This is the seat of a 135 kg robot arm on its pedestal, a steel column of 203.2 mm square tube. Datum: the column's middle, y forward.

- The arm's foot is 238 mm square. Behind it a connector box, 144 mm wide, reaches back to y = -155, level with the foot's underside.
- Four M12 bolts from above, on a 258 mm circle, at 45° to the axes.
- Two 8 mm dowels at (±111, 50) let a replacement arm stand exactly where the old one stood.
- A hose clip is held by an M5 screw at (-130, -138).
- Tipping moment is up to 1,530 N m, and the arm must stand flat and square to the column.
- At most 340 mm square.
- 1,500 a year.

Flatness governs this part, because welding it to the column will pull it. So a 300 mm square of 25.4 mm S235 is plasma cut and welded on first. Only then are its seat, threads and dowel holes machined.

The seat is a lane 244 mm wide and 1.4 mm deep, which leaves 3 mm on each side of the foot. It runs right across the plate from front to back, because the connector box lies level with the foot and would otherwise stand on the unmachined surface. Facing only the lane also leaves the outer strips alone, and the hose clip sits on one of them.

Under the foot 24 mm of steel remain, two diameters of M12 thread. Tipped diagonally, one bolt takes the most: 1,530 / 0.258 = 5.9 kN. The dowel holes are 0.02 mm under size and grip the pins.

The part in build123d (millimetres):

```python
"""Top plate."""

import math
from collections import namedtuple
from build123d import *

GRIP = 0.02  # interference of a dowel
Ring = namedtuple("Ring", "pcd count m length")
FOOT_RING = Ring(258, 4, 12, 45)
FOOT_DOWEL, FOOT_DOWELS = 8, [(-111, 50), (111, 50)]
TOP_PLATE, TOP_CORNER = (300, 25.4), 20
LANE_W, LANE_DEPTH = 244, 1.4  # milled flat across the top plate after welding, for the robot's foot
FOOT_CLIP = (-130, -138)  # at the corner of the pedestal's top plate, so that the swinging loop hangs clear of its edge
PAD_SCREW = 5
UP = (Align.CENTER, Align.CENTER, Align.MIN)
DOWN = (Align.CENTER, Align.CENTER, Align.MAX)


def circle(ring, start=None):
    """The places of a ring of screws; unless a start angle is given, they straddle the X axis."""
    start = 180 / ring.count if start is None else start
    turns = [math.radians(start + 360 * k / ring.count) for k in range(ring.count)]
    return [(ring.pcd / 2 * math.cos(t), ring.pcd / 2 * math.sin(t)) for t in turns]


def holes(points, d, start, end, plane=Plane.XY):
    """Drills the part in hand from one level of the plane to another."""
    with Locations(plane.offset(min(start, end))), Locations(*points):
        Cylinder(d / 2, abs(end - start), align=UP, mode=Mode.SUBTRACT)


side, t = TOP_PLATE
with BuildPart() as plate:
    with BuildSketch():
        RectangleRounded(side, side, TOP_CORNER)
    extrude(amount=t)
    with Locations((0, 0, t)):
        Box(LANE_W, side, LANE_DEPTH, align=DOWN, mode=Mode.SUBTRACT)
    holes(circle(FOOT_RING), FOOT_RING.m, 0, t)
    holes(FOOT_DOWELS, FOOT_DOWEL - GRIP, 0, t)
    holes([FOOT_CLIP], PAD_SCREW, 0, t)

result = plate.part
```
